A robot's lower boom has two side plates, joined by welded cross members. Design the plate. Distances run along the boom from the shoulder's axis, and sideways from the boom's middle.

- Three 25 mm shafts cross the boom: shoulder at 0, actuators at 190 mm, elbow at 600 mm. They must turn with the boom, and come out for service.
- At the shoulder the plates run between bearing faces 125.5 mm from the middle. At the elbow they straddle a part whose faces lie 53.5 mm from it.
- Cross members up to 40 mm high are welded between the plates, centred at 50, 240 and 490 mm.
- Design load: 950 N m of bending in each plate's plane at the actuators' shaft, half of the shoulder's peak torque.
- Outdoors, near hands.
- 50 a year.

The boom is wide at the shoulder and narrow at the elbow. One cranked plate does this without a joint: it steps in by 59 mm between 300 and 455 mm, on bends of 25 mm inside radius. With 12 mm of thickness, each end runs 0.5 mm clear of its bearing faces. The same plate, turned over, serves the other side.

It is laser cut from 5052-H32, which can be bent and welded. The shaft holes are reamed in line after welding, since heat moves them.

An M6 set screw from the plate's edge locks the shoulder's and the elbow's shaft. At the actuators' shaft, the weakest section, such a screw would leave 80 mm of height, less the 25 mm bore and the 6 mm screw hole. The modulus would be about 6,860 mm³, so 950 N m would give 138 MPa, against a yield point of typically 190 MPa for the sheet, of which standards guarantee only 130 to 160 MPa. The next member's weld begins 20 mm away. Its heat softens the sheet for some 25 mm around, and there the yield point can fall to about 90 MPa. The stress would be half as high again as the softened sheet can bear. So a keeper plate of 40 x 20 x 5 mm locks this shaft instead: its edge lies in a flat on the shaft, and two M6 screws hold it to the plate's outer face, on the shoulder side. The modulus is then about 12,400 mm³ and the stress 77 MPa. That leaves little in hand, so this section must still pass a load test before use. The keeper's screw holes lie 40 mm from the weld, in sheet that it doesn't soften, and only 12 mm off the plate's middle line. Even the full 950 N m gives 77 MPa there.

With its screw heads, the keeper stands 8.3 mm off the plate, and the actuators' eyes begin at 17.5 mm. The shaft's designer is asked for a keeper for each plate, and for a flat at each end of the shaft, 8 mm wide, 2.5 mm deep and centred 128 mm from the boom's middle. Both flats face the shoulder. The keeper's screws sit on its middle line, 20 mm from the shaft's axis, so its edge lies 10 mm from that axis, as the flat does.

The ends reach 28 mm past the pivots and have 26 mm corners. All open edges are broken.

CAD program (CadQuery, mm):

```python
"""Boom plate. z = 0 is its inner face at the shoulder, 113 mm from the boom's middle; z points outward."""

import math

import cadquery as cq

LOWER_L = 600
PIVOT_D = 25
PLATE_T, PLATE_W, PLATE_CORNER, WIDE_IN, NARROW_IN, CRANK, CRANK_R = 12, 80, 26, 113, 54, (300, 455), 25
PUSH_AT = 190
KEEPER_SCREWS = [(PUSH_AT - 20, -12), (PUSH_AT - 20, 12)]  # clear of the sheet that the next member's weld softens

PLATE_LINE = [(-PLATE_W / 2, PLATE_T / 2), (CRANK[0], PLATE_T / 2),
              (CRANK[1], PLATE_T / 2 + NARROW_IN - WIDE_IN), (LOWER_L + PLATE_W / 2, PLATE_T / 2 + NARROW_IN - WIDE_IN)]
PLATE_SHAFTS = [(0, PLATE_LINE[0][1]), (PUSH_AT, PLATE_LINE[0][1]), (LOWER_L, PLATE_LINE[-1][1])]

# The sheet's two sides, with sharp bends
bend = math.atan2(WIDE_IN - NARROW_IN, CRANK[1] - CRANK[0])
miter = PLATE_T / 2 * math.tan(bend / 2)
shifts = [0, miter, miter, 0]
outer = [(x + s, z + PLATE_T / 2) for (x, z), s in zip(PLATE_LINE, shifts)]
inner = [(x - s, z - PLATE_T / 2) for (x, z), s in zip(PLATE_LINE, shifts)]


def bend_edge(point):
    return cq.selectors.NearestToPointSelector((point[0], 0, point[1]))


sheet = (
    cq.Workplane("XZ")
    .polyline(outer + inner[::-1])
    .close()
    .extrude(PLATE_W, both=True)
    .edges(bend_edge(inner[1]) + bend_edge(outer[2]))
    .fillet(CRANK_R)
    .edges(bend_edge(outer[1]) + bend_edge(inner[2]))
    .fillet(CRANK_R + PLATE_T)
)

outline = (
    cq.Workplane("XY")
    .box(LOWER_L + 56, PLATE_W, 2 * WIDE_IN)
    .edges("|Z")
    .fillet(PLATE_CORNER)
    .translate((LOWER_L / 2, 0, 0))
)

plate = (
    sheet.intersect(outline)
    .copyWorkplane(cq.Workplane("XY", origin=(0, 0, PLATE_T)))
    .pushPoints([(a, 0) for a, _ in PLATE_SHAFTS])
    .hole(PIVOT_D)
    .copyWorkplane(cq.Workplane("XY", origin=(0, 0, PLATE_T)))
    .pushPoints(KEEPER_SCREWS)
    .hole(6)  # M6
    .copyWorkplane(cq.Workplane("XZ", origin=(0, PLATE_W / 2, 0)))
    .pushPoints([(a, z) for a, z in PLATE_SHAFTS if a != PUSH_AT])
    .circle(6 / 2)
    .cutBlind(PLATE_W / 2)  # set screws; a keeper plate locks the actuators' shaft
)

result = plate
```
